Two of these members carry a 12 kg drive unit between the four posts of a raft. Measured along the member from its middle:

- The posts stand at ±413 mm. On each, a clamp has a 10.2 mm round socket that opens at 365 mm and ends at 401 mm.
- An upright M4 screw through each socket, at 380 mm, retains the member. The clamp must be able to slide 2 mm each way as the plastic float grows in the sun.
- The drive unit's end plates, with 10.2 mm holes, sit at ±215 to ±225 mm. Collars of 10.1 mm bore grip the member outside them. It is threaded through both plates from one end.
- Each plate brings 29 N down; allow double for lifting and setting down.

It stays outdoors, wet and muddy, all season. Yearly need: 1,000.

The sockets and plates fix a straight round member of 10 mm, so what is left to settle is wall, length and steel.

The greatest bending is at the plates: 29 N × 193 mm = 5.6 N m. A 2 mm wall gives 85 mm³, so 66 MPa at rest and 132 MPa when the load doubles, against about 205 MPa yield for 304. Stainless needs no coating that the collars or sliding clamps could scrape off.

Standard tube is sawn to 797 mm. Its ends lie at 398.5 mm, 2.5 mm short of the socket floors, so a clamp can slide its full 2 mm inwards without touching.

One 4.5 mm hole is drilled across each end at 380 mm. It only clears the screw; the sliding happens in the clamp. The bending there is just 29 N × 33 mm, so the hole does no harm. Passivating finishes it.

The part in CadQuery (millimetres):

```python
"""Hanger tube."""

import cadquery as cq

POST_X = 413
SOCKET_FLOOR = 12
CLAMP_SCREW_AT = 33
TUBE_D = 10
TUBE_WALL = 2
TUBE_SLIDE = 2  # the screw lies in a slot of its clamp, which slides so far each way on the tube as the float grows in the sun
TUBE_L = 2 * (POST_X - SOCKET_FLOOR - TUBE_SLIDE) - 1
M4_CLEAR = 4.5

tube = (
    cq.Workplane("YZ")
    .circle(TUBE_D / 2)
    .circle(TUBE_D / 2 - TUBE_WALL)
    .extrude(TUBE_L / 2, both=True)
)
screw_holes = (
    cq.Workplane("XY")
    .rarray(2 * (POST_X - CLAMP_SCREW_AT), 1, 2, 1)
    .circle(M4_CLEAR / 2)
    .extrude(TUBE_D, both=True)
)

result = tube.cut(screw_holes)
```
